Needed: 30,000 a year, for a one-hand sheet-metal clamping tool used outdoors.

- Job: a lever that turns a squeeze into a push on a jaw.
- Datum: the handle pivot axis; x runs back along the grip, z away from the tool's middle.
- Pivot: a bolt with a 7.85 mm shank and an M6 end, which must turn with this handle. The opposite handle, 16.4 mm wide outside, turns on it between this handle's sides.
- Link: a bolt with a 6.4 mm shank and an M5 end at x = −8.6, z = 16.2, also fast in this handle. It carries a jaw tail 12 mm wide.
- A latch plate swings 9.1 to 10.6 mm from the midplane. It must pass the link and stop beside the pivot.
- A spring leg presses outward inside the handle, about 36 mm behind the pivot, with up to 26 N.
- A plastic grip, about 23 mm wide and ending at x = 125, pushes on from the rear and must stay on.
- Load: 300 N at x = 120, giving 3.2 kN at the link and 3.5 kN at the pivot.

A channel suits this lever. It is stiff, it straddles the jaw tail, and it hides the spring leg. It is pressed from 2 mm C45 in a progressive die, then hardened and tempered, because the link ears work hard, and chrome-plated against rust.

The walls stand 12.4 mm apart at the link. At the pivot they step out by 2.2 mm each, to 16.8 mm, so the opposite handle fits with 0.2 mm a side. The step's bends have a 3 mm inside radius, 1.5 times the sheet. It also puts the pivot ear in the latch's path as its stop, while the flat link ear stays 0.9 mm clear.

One ear at each bolt has a full-size hole and the other a small one (6.1 and 5.1 mm). The bolt's shoulder seats there, and its nut locks bolt and handle together.

Behind the ears the back is round. The tang tapers from 16 to 14.4 mm wide so that the grip wedges on, and three barbs on each free edge hold it.

CAD program (FreeCAD, mm):

```python
"""Lower handle. Its pivot ears step outward to straddle the upper handle."""

import FreeCAD as App
import Part
from FreeCAD import Vector
from math import cos, hypot, radians, sin, tan

HANDLE_LINK = Vector(-8.6, 0, 16.2)  # link pivot on a handle, from the handle pivot
PIVOT_HOLE, LINK_HOLE, PLAY = 8, 6.5, 0.1  # holes reamed for the shanks; PLAY is that of the bolts' thinner ends in the small holes
PIVOT_THREAD, LINK_THREAD = 6, 5  # ISO metric M6 and M5
SIDE_PLAY = 0.2  # at each pressed wall; no nut draws it in
NECK = 12
SHEET = 2
HALF = NECK / 2 + SIDE_PLAY + SHEET
PIVOT_EAR_R, LINK_EAR_R = 8.5, 6
JOGGLE, JOGGLE_R, JOGGLE_SLOPE = SHEET + SIDE_PLAY, 12.7, 40
JOGGLE_BEND_R = 1.5 * SHEET  # the least that C45 strip takes
SOCKET = 117
TANG = SOCKET - 0.5  # a knock on the grip bottoms it
BACK_START, VALLEY, EAR_ROOT_R = Vector(-3.5, 0, 21), Vector(-7, 0, 9.8), 2  # inside corners above and below the link ear
EDGE = [Vector(12.3, 0, 4.7), Vector(SOCKET, 0, 5.8)]  # free edge of the walls
CHANNEL = [(-20, HALF, 29.5, 3.5), (15, HALF, 22.2, 7.2),  # x, half width, height and radius of the back; the link ears stay flat
           (27, HALF - 0.12, 19.6, 7.1), (35, HALF - 0.2, 18.5, 7), (SOCKET, HALF - 1, 14, 6.2)]  # tapered in the grip
BARBS, BARB_FIRST, BARB_PITCH = 3, 31, 9  # on each free edge; they catch in windows of the grip core
BARB_HEIGHT = 0.5
BARB_LAND = 1
BARB_LENGTH = 4.5


def polar(r, angle):
    return Vector(r * cos(radians(angle)), 0, r * sin(radians(angle)))


def slope(angle):
    return tan(radians(angle))


EDGE_WAY = (EDGE[1] - EDGE[0]).normalize()
BARB_ROOTS = [EDGE[0] + EDGE_WAY * (BARB_FIRST - EDGE[0].x + k * BARB_PITCH) for k in range(BARBS)]


def channel_section(x, w, top, r):
    spring = top - r
    low = spring - 46  # walls of one length loft into planes
    bend = r * cos(radians(45))
    return Part.Wire([
        Part.LineSegment(Vector(x, -w, low), Vector(x, w, low)).toShape(),
        Part.LineSegment(Vector(x, w, low), Vector(x, w, spring)).toShape(),
        Part.Arc(Vector(x, w, spring), Vector(x, w - r + bend, spring + bend), Vector(x, w - r, top)).toShape(),
        Part.LineSegment(Vector(x, w - r, top), Vector(x, r - w, top)).toShape(),
        Part.Arc(Vector(x, r - w, top), Vector(x, r - w - bend, spring + bend), Vector(x, -w, spring)).toShape(),
        Part.LineSegment(Vector(x, -w, spring), Vector(x, -w, low)).toShape(),
    ])


def channel(inset):
    """All that lies inside the handle's outer face, less inset; it runs on past the free edges."""
    sections = [channel_section(x, half - inset, back - inset, radius - inset) for x, half, back, radius in CHANNEL]
    form = Part.makeLoft(sections, True, True)

    foot = JOGGLE_R - inset * slope(JOGGLE_SLOPE / 2)
    crest = foot - JOGGLE / slope(JOGGLE_SLOPE)
    y0 = inset - HALF
    y1 = y0 - JOGGLE
    half_profile = [Vector(0, y0, 0), Vector(foot, y0, 0), Vector(crest, y1, 0), Vector(0, y1, 0), Vector(0, y0, 0)]
    profile = [Vector(-foot, y0, 0), Vector(foot, y0, 0), Vector(crest, y1, 0), Vector(-crest, y1, 0), Vector(-foot, y0, 0)]
    dome = Part.Face(Part.makePolygon(half_profile)).revolve(Vector(0, 0, 0), Vector(0, -1, 0), 180)
    joggle = dome.fuse(Part.Face(Part.makePolygon(profile)).extrude(Vector(0, 0, -30))).removeSplitter()

    below = Part.makeBox(400, 100, 40, Vector(-200, -50, -58))
    form = form.fuse(joggle).fuse(joggle.mirror(Vector(0, 0, 0), Vector(0, 1, 0))).cut(below).removeSplitter()

    for out, radius in ((HALF, JOGGLE_BEND_R + inset), (HALF + JOGGLE, JOGGLE_BEND_R + SHEET - inset)):
        bends = []
        for edge in form.Edges:
            c = edge.CenterOfMass
            if abs(abs(c.y) - out + inset) < 0.01 and hypot(c.x, c.z) < 17 and abs(c.x) < 14:
                bends.append(edge)
        form = form.makeFillet(radius, bends)
    return form


def side_block(points):
    face = Part.Face(Part.makePolygon(points + [points[0]]))
    face.translate(Vector(0, -2 * HALF, 0))
    return face.extrude(Vector(0, 4 * HALF, 0))


def handle_outline():
    """The side view of the handle, as a block wider than the pressing."""
    ear, start = HANDLE_LINK, BACK_START + polar(10, 77)
    edge_end = EDGE[0] + EDGE_WAY * ((TANG - EDGE[0].x) / EDGE_WAY.x)

    outline = side_block([
        start, BACK_START, ear + polar(LINK_EAR_R, 70), ear + polar(LINK_EAR_R, -100), VALLEY,
        polar(PIVOT_EAR_R, 170), polar(PIVOT_EAR_R, -28), EDGE[0], edge_end, Vector(TANG, 0, start.z),
    ])
    for corner, radius in ((BACK_START, EAR_ROOT_R), (VALLEY, EAR_ROOT_R), (EDGE[0], 4), (edge_end, 1.5)):
        nearest = min(outline.Edges, key=lambda e: e.CenterOfMass.distanceToPoint(corner))
        outline = outline.makeFillet(radius, [nearest])

    for centre, radius in ((Vector(0, 0, 0), PIVOT_EAR_R), (ear, LINK_EAR_R)):
        base = centre - Vector(0, 2 * HALF, 0)
        outline = outline.fuse(Part.makeCylinder(radius, 4 * HALF, base, Vector(0, 1, 0)))
    barb = [Vector(0, 0, SHEET), Vector(0, 0, -BARB_HEIGHT), Vector(BARB_LAND, 0, -BARB_HEIGHT), EDGE_WAY * BARB_LENGTH]
    for root in BARB_ROOTS:
        outline = outline.fuse(side_block([root + p for p in barb]))
    return outline.removeSplitter()


def ear_holes():
    """For each bolt: where it enters, and the holes in the near and the far ear. Its shoulder seats round a small hole."""
    return [((0, HALF + JOGGLE, 0), PIVOT_HOLE, PIVOT_THREAD + PLAY),
            ((HANDLE_LINK.x, HALF, HANDLE_LINK.z), LINK_HOLE, LINK_THREAD + PLAY)]


pressing = channel(0).cut(channel(SHEET)).common(handle_outline())
for (x, y, z), *sizes in ear_holes():
    for size, depth in zip(sizes, (HALF, 3 * HALF)):
        pressing = pressing.cut(Part.makeCylinder(size / 2, depth, Vector(x, y + 1, z), Vector(0, -1, 0)))

result = pressing.removeSplitter()
Part.show(result)
```
